- Two of these carry each folding handle of a 22 kg boat and stop the handle in its carrying position.
- Datum: deck surface, z = 0, z square to the deck; inboard is +x.
- Deck: 2.5 mm plastic over a 3 mm backing plate with a 6.2 mm hole.
- Handle: each end is an eye of 21 mm outside diameter on a 5 mm pin along y. Its slot is 6.6 mm wide, of which a wave washer needs 0.6 mm. The slot's root lies 7.5 mm from the pin's axis.
- Motion: from 17 degrees inboard of square, where it must stop, to 92 degrees outboard.
- Worst load: at the stern the post leans 67 degrees from vertical. Each post takes 128 N straight up, jolt included, at a grip 47 mm from the pin.
- Salt water, sand, rough handling.
- 1,200 a year.

The pull acts well off the post, so bending settles the shape. At the tongue's root the lever is 11 x sin 67° + 47 x sin 50° = 46 mm, which gives 5,900 N mm. A 6 mm tongue left from a 13 mm round has a section modulus of about 152 mm³, so the stress is 39 MPa. Stainless 316 takes that easily and withstands the salt.

The tongue fills the handle's slot, less the washer's 0.6 mm. The pin sits 13 mm up: a 2 mm collar, 0.5 mm of clearance and the eye's 10.5 mm radius.

The crown does the stopping. Its inboard slope is cut at 17 degrees, so the slot's root lands flat on it. Outboard it falls away within 7.5 mm of the pin, and the handle folds freely.

Under the 16 mm collar an M6 stud reaches through deck and plate to a lock nut. Prying on the collar's edge pulls it with 128 x 48/8 = 770 N, and the lift itself adds 128 x cos 67° = 50 N. That makes 820 N, or 41 MPa. The post is turned from bar; tongue and crown are milled.

The model, in CadQuery:

```python
"""Handle post."""

import math

import cadquery as cq

HANDLE_PIN = 5
HANDLE_STOP, FORK_ROOT = 17, 7.5  # so far inboard of square the fork's root lands on its post, which leaves the fingers their room
POST_D, POST_COLLAR, POST_PIVOT, POST_HEIGHT, POST_TONGUE, POST_STUD = 13, (16, 2), 13, 21, 6, 15
SIDES = (-1, 1)  # the tongue's two faces, along y


def turned(*profile):
    """The solid that a closed profile of (diameter, z) sweeps about z."""
    return cq.Workplane("XZ").polyline([(d / 2, z) for d, z in profile]).close().revolve(360, (0, 0), (0, 1))


POST_FOOT = [(4.4, -POST_STUD), (6, 0.8 - POST_STUD), (6, 0), (POST_COLLAR[0], 0)]
POST_HEAD = [POST_COLLAR, (POST_D, POST_COLLAR[1]), (POST_D, POST_HEIGHT)]
STOP_COS, STOP_SIN = math.cos(math.radians(HANDLE_STOP)), math.sin(math.radians(HANDLE_STOP))
POST_CROWN = [
    (-8, 1.3),
    (-3, 6.3),
    (FORK_ROOT * STOP_SIN, FORK_ROOT * STOP_COS),
    (6 * STOP_COS + FORK_ROOT * STOP_SIN, FORK_ROOT * STOP_COS - 6 * STOP_SIN),
]

cheeks = (
    cq.Workplane("XY", origin=(0, 0, POST_COLLAR[1]))
    .pushPoints([(0, side * (POST_TONGUE / 2 + 5)) for side in SIDES])
    .box(20, 10, POST_HEIGHT, centered=(True, True, False))
)
pivot = cq.Workplane("XZ", origin=(0, 0, POST_PIVOT))
crown = (
    pivot.polyline([*POST_CROWN, (POST_D, POST_D), (-POST_D, POST_D)])
    .close()
    .extrude(POST_TONGUE, both=True)
)
pin = pivot.circle(HANDLE_PIN / 2).extrude(POST_TONGUE, both=True)

result = (
    turned((0, -POST_STUD), *POST_FOOT, *POST_HEAD, (0, POST_HEIGHT))
    .cut(cheeks)
    .cut(crown)
    .cut(pin)
)
```
